A polycarbonate filter, 1.45 mm thick at its seat with 1.6 mm holes, has to be fixed for good to a flat stainless arm 0.6 mm thick and 2.94 mm wide with 1.2 mm holes, two fasteners to each filter and 5 mm apart. The joint must be tight without cracking the plastic, goes in from the filter's front, which the buyer sees, and must hold when a child pushes the filter's edge with 1.5 N. The glasses are used indoors, and with four in each pair the yearly need is 400,000.

At 400,000 a year a cold-headed rivet is the natural choice, in C260 brass, which is soft enough to roll over and is blackened for looks. The tail is hollow, 1.1 mm outside and 0.7 inside, so it rolls out to 1.7 mm behind the arm with little force.

The 1.5 mm shoulder fills the filter's hole but is only 1.3 mm long, 0.15 short of the arm. Rolling therefore draws the head down on the plastic; a full-length shoulder would meet the steel first and could leave the filter loose. The press needs a set stop, so that the filter is just tight.

The domed head is 2.5 mm wide and 0.8 high. It bears on 2.9 mm² around the hole, so an estimated 40 N of clamping gives 14 MPa, which polycarbonate stands.

The part in OpenSCAD (millimetres):

```openscad
// Rivet. Semi-tubular, with a shoulder. The head bears on z = 0. Before it is rolled over, the tail's metal is more tube.

$fn = 96;

LENS_T = 1.1;
LENS_APEX = [10, -0.65, -12.5];  // foremost point of the hollow face
BAR_D = 1.5;
FLAT_T = 0.4 * BAR_D;
HEAD_D = 2.5;
HEAD_H = 0.8;
HEAD_RIM = 0.2;
RIVET_D = 1.5;  // in the lens
RIVET_DRAW = 0.15;  // its shoulder stands so far short of the arm, so that the rolled tail draws the head on to the lens
TENON_D = 1.1;
TENON_BORE = 0.7;
BORE_DEPTH = 0.3;
ROLL_D = 1.7;  // the tail as rolled over
ROLL_H = 0.2;
LENS_FRONT = LENS_APEX.y - LENS_T;
GRIP = FLAT_T / 2 - LENS_FRONT;
RIVET_SHOULDER = FLAT_T + RIVET_DRAW - GRIP;
rolled = true;

r = RIVET_D / 2;
rim = HEAD_D / 2;
tenon = TENON_D / 2;
bore = TENON_BORE / 2;
shoulder = RIVET_SHOULDER;
tail = rolled
    ? [[tenon, -GRIP], [ROLL_D / 2, -GRIP], [ROLL_D / 2, -GRIP - ROLL_H]]
    : [[tenon, -GRIP - ROLL_H * (pow(ROLL_D, 2) - pow(TENON_BORE, 2)) / (pow(TENON_D, 2) - pow(TENON_BORE, 2))]];
tail_end = tail[len(tail) - 1].y;

// the head's dome is level at its top
dome_h = HEAD_H - HEAD_RIM;
dome_r = (pow(rim, 2) + pow(dome_h, 2)) / (2 * dome_h);
half = atan2(dome_h, rim);  // half the angle from the top to the rim
dome_steps = 24;
dome = [
    for (i = [0 : dome_steps - 1])
        let (a = 2 * half * i / dome_steps)
        [dome_r * sin(a), HEAD_H - dome_r * (1 - cos(a))]
];

rotate_extrude()
    polygon(concat(
        [[rim, HEAD_RIM], [rim, 0], [r, 0], [r, shoulder], [tenon, shoulder]],
        tail,
        [[bore, tail_end], [bore, BORE_DEPTH - GRIP], [0, BORE_DEPTH - GRIP]],
        dome
    ));
```
